A folding arm turns on a 6 mm pin and is braked where an 11 mm bronze flange rubs, dry, under 3 kN. The part wanted is the still face beside that flange, filling a gap of 1 mm, and it has to resist 3.2 N m without turning. The only thing it can lean on is the bracket, of aluminium 6061-T6: a flat wall 7.5 mm from the pin's axis, which starts 2.5 mm below the axis and runs up past it, and under that wall a face that slopes back from it at 22 degrees, down to the underside; the bracket's underside is 6 mm below the axis. Rain and dust get in. The yearly need is 1,200.

A round washer would spin with the flange, so this one has a square back that faces the wall. The back is 7.45 mm from the bore's centre and leaves 0.05 mm for assembly. The washer rocks slightly at each reversal before an edge bears on the bracket.

A back that is flat down to the underside doesn't hold while the arm folds. It then bears on the wall's lower end, 2.5 mm below the axis, with 3.2 / 0.0025 = 1,280 N. Even if all 2.5 mm of wall below the axis bore at the aluminium's yield of 276 MPa, 1 mm wide, it would take only 276 x 2.5² / 2 = 860 N mm, or 0.86 N m of the 3.2. So the back's lower part follows the sloping face, 0.05 mm off it, and reaches 8.84 mm behind the axis at the underside. That face has a mean lever of 7 mm, and takes 3200 / 7 = 460 N on 3.7 mm², or 124 MPa, less than half the yield. The washer now fits only one way up: the other way, its slope meets the flat wall and the bore misses the pin.

The front is a half circle of 6 mm radius, which covers the 11 mm flange and stays flush with the bracket's underside. A 6.2 mm bore clears the pin. Pressure on the ring between bore and flange is 3000 / 65 = 46 MPa.

Hard 301 stainless strip, 1 mm thick, resists both wear and rain. The flat outline is laser cut, which needs no press tool, and tumbling takes off the burrs that would score the bronze.

The part in OpenSCAD (millimetres):

```openscad
// Friction washer, with the pin's axis as z. Its square back, toward -x, faces the flat wall,
// which brings it in line with the pin. Toward the underside, at -y, the back follows the
// sloping face; wall and slope keep the washer from turning.

$fn = 96;

fold_at = [-9, -22.5];
knuckle_r = 6;
mouth_depth = 16.5;  // from the bracket's front face, 9 mm ahead of the pin's axis, to the flat wall

// a washer against each bush's flange
friction_bore = 6.2;
friction_t = 1;
friction_play = 0.05;
friction_back = mouth_depth + fold_at[0] - friction_play;

// the bracket's sloping face: its start below the pin's axis, and the tangent of its 22 degrees
slope_at = 2.55;
slope = 0.404;
heel_back = friction_back + (knuckle_r - slope_at) * slope;  // the back's reach at the underside

module washer() {
    linear_extrude(friction_t)
        difference() {
            union() {
                circle(knuckle_r);
                polygon([
                    [0, knuckle_r],
                    [-friction_back, knuckle_r],
                    [-friction_back, -slope_at],
                    [-heel_back, -knuckle_r],
                    [0, -knuckle_r]
                ]);
            }
            circle(friction_bore / 2);
        }
}

washer();
```
